The lower plate of a robot hand's palm carries five servos (case 22.8 x 12.2, screws 27.8 apart); x runs toward the thumb and y toward the fingers, from the middle of the wrist face. Four stand lengthwise, centred at (26.5, 35.8), (8, 41.3), (-10.5, 34.3) and (-29.5, 28.1); the thumb's lies crosswise at (0, 11), ears underneath, lead above, and must come out with its lead uncut. The knuckles are at (26, 69.5), (3, 75), (-20, 68) and (-42, 60), fanned 9, 3, -1 and -7 degrees, each held by two M2 bolts 12.5 behind it and 9 apart, and each finger swings back to 8.3 behind its knuckle at plate level; the thumb's 9.4 mm neck reaches in through the edge to (40.5, 41.7), pointing out 6 degrees forward of square, and the wrist takes M3 screws at (±19.7, 9). Five M2 spacers join it to the upper plate at (-45, 38), (-39.5, 22), (38, 30), (34.5, 55.5) and (-9, 57), and a driver must reach the knuckle cover's screws from below at (-31, 54) and (13.5, 62.5). It carries 2 N, 130 mm ahead of the wrist, indoors; one a year.

Everything here is an outline or a hole, so this is a laser job: 3 mm black acrylic, cheap for one piece and clean at the edge.

The servo windows are 23.2 x 12.8. Between neighbouring finger servos at least 5.7 mm of plate remains. The thumb's window is open toward the wrist, with its mouth widened by 1 mm a side. The servo slides in with its ears below the plate and its lead above, so the lead never has to be threaded through.

The front edge follows the fan of the knuckles and stays 9.5 mm behind each, which leaves 1.2 mm to the finger at the end of its swing. A 9.7 mm notch takes the thumb's neck. Further 2.2 mm holes are for the spacers to the upper plate, and two of 4.6 mm, which break out through the front edge as open notches, let a driver through from below.

The model, in CadQuery:

```python
"""Palm deck. The lower palm plate, which carries the servos.

Here y runs toward the wrist, whose face is at y = -95, and z runs up toward the back of the hand.
"""

import math
import cadquery as cq

FIT = 0.2  # clearance at each end of a servo's case
SLOT_PLAY = 0.3
M2_HOLE = 2.2
THICK = 3
THIN = 2
COLLAR_FRONT = -95
ARM_X = 19.7
ARM_BOLT_Y = -104
PALM_BACK = [(37.5, -147), (43, -144), (43, -122), (25, -110.5), (25, COLLAR_FRONT), (-25, COLLAR_FRONT), (-25, -103), (-35, -105.5), (-46, -118), (-51, -137)]
DECK_SETBACK = 9.5
COVER_STANDOFFS, MIDDLE_STANDOFF = [(-45, -133), (-39.5, -117), (38, -125), (34.5, -150.5)], (-9, -152)
KNUCKLE_SCREWS = [(-31, -149), (13.5, -157.5)]
SERVO_L = 22.8
SERVO_W = 12.2
SERVO_PITCH = 27.8
SERVO_AXIS = 6.1
SERVO_MID = SERVO_AXIS - SERVO_L / 2
SERVO_WINDOW = (SERVO_L + 2 * FIT, SERVO_W + 2 * SLOT_PLAY)
SERVO_HOLES = (SERVO_MID - SERVO_PITCH / 2, SERVO_MID + SERVO_PITCH / 2)
FINGERS = {
    "index": ((26, -164.5), 9, 35, (26.5, -125.5), 44),
    "middle": ((3, -170), 3, 26.5, (8, -131), 44),
    "ring": ((-20, -163), -1, 18.5, (-10.5, -124), 44),
    "little": ((-42, -155), -7, 31.5, (-29.5, -117.8), 43.5),
}
LINK_T = 5
SIDE_PLAY = 0.2
PLATE_IN = LINK_T / 2 + SIDE_PLAY
PLATE_OUT = PLATE_IN + THIN
KNUCKLE_BOLT_X, KNUCKLE_BOLT_ZS = -12.5, (-4.5, 4.5)
THUMB_AT = (39, -136.5, -16.5)
THUMB_FAN = 84
THUMB_SERVO = (SERVO_MID, -106)
THUMB_NOTCH = 1.5


def polar(radius, angle, about=(0, 0)):
    return about[0] + radius * math.cos(math.radians(angle)), about[1] + radius * math.sin(math.radians(angle))


def plan(at, fan, x, z):
    """A point of a digit's plane, seen from above: x along the straight digit, z along its pivots."""
    return polar(z, fan + 180, polar(x, fan - 90, at))


KNUCKLE_BOLTS = [plan(at, fan, KNUCKLE_BOLT_X, z) for at, fan, *_ in FINGERS.values() for z in KNUCKLE_BOLT_ZS]


def palm_plate(setback):
    """What the two palm plates share: outline, servo windows and bolt holes."""
    front = [plan(*FINGERS[name][:2], -setback, z) for name in reversed(list(FINGERS)) for z in (8, -8)]
    corners = [*PALM_BACK, *front[:-1], plan(*FINGERS["index"][:2], -setback, -13)]
    return (
        cq.Workplane("XY")
        .polyline(corners).close().extrude(THICK)
        .edges("|Z").fillet(1)
        .pushPoints([(x, y + SERVO_MID) for _, _, _, (x, y), _ in FINGERS.values()])
        .rect(SERVO_WINDOW[1], SERVO_WINDOW[0]).cutBlind(THICK)
        .pushPoints(KNUCKLE_BOLTS).circle(M2_HOLE / 2).cutBlind(THICK)
        .pushPoints([(0, THUMB_SERVO[1])]).rect(*SERVO_WINDOW).cutBlind(THICK)
        .pushPoints([*COVER_STANDOFFS, MIDDLE_STANDOFF]).circle(M2_HOLE / 2).cutBlind(THICK)
        .pushPoints([(side * ARM_X, ARM_BOLT_Y) for side in (-1, 1)]).circle(3.2 / 2).cutBlind(THICK)
    )


gate = SERVO_WINDOW[0] / 2
half = [(gate + 1, COLLAR_FRONT), (gate, COLLAR_FRONT - 1), (gate, THUMB_SERVO[1])]
deck = (
    palm_plate(DECK_SETBACK)
    .pushPoints([(x, y + along) for _, _, _, (x, y), _ in FINGERS.values() for along in SERVO_HOLES])
    .circle(M2_HOLE / 2).cutBlind(THICK)
    # The thumb's servo slides in from the wrist, ears below the plate and lead above it
    .polyline([*[(-x, y) for x, y in half], *reversed(half)]).close().cutBlind(THICK)
    .pushPoints([(side * SERVO_PITCH / 2, THUMB_SERVO[1]) for side in (-1, 1)])
    .circle(M2_HOLE / 2).cutBlind(THICK)
    .pushPoints(KNUCKLE_SCREWS).circle(4.6 / 2).cutBlind(THICK)  # way for a driver to the knuckle cover's screws
)

# notch for the neck of the thumb's fork
notch_plane = cq.Plane(
    origin=(*plan(THUMB_AT, THUMB_FAN, THUMB_NOTCH, 0), 0),
    xDir=(*polar(1, THUMB_FAN - 90), 0),
    normal=(0, 0, 1),
)
notch = cq.Workplane(notch_plane).center(5, 0).rect(10, 2 * PLATE_OUT + SLOT_PLAY).extrude(THICK)

result = deck.cut(notch)
```
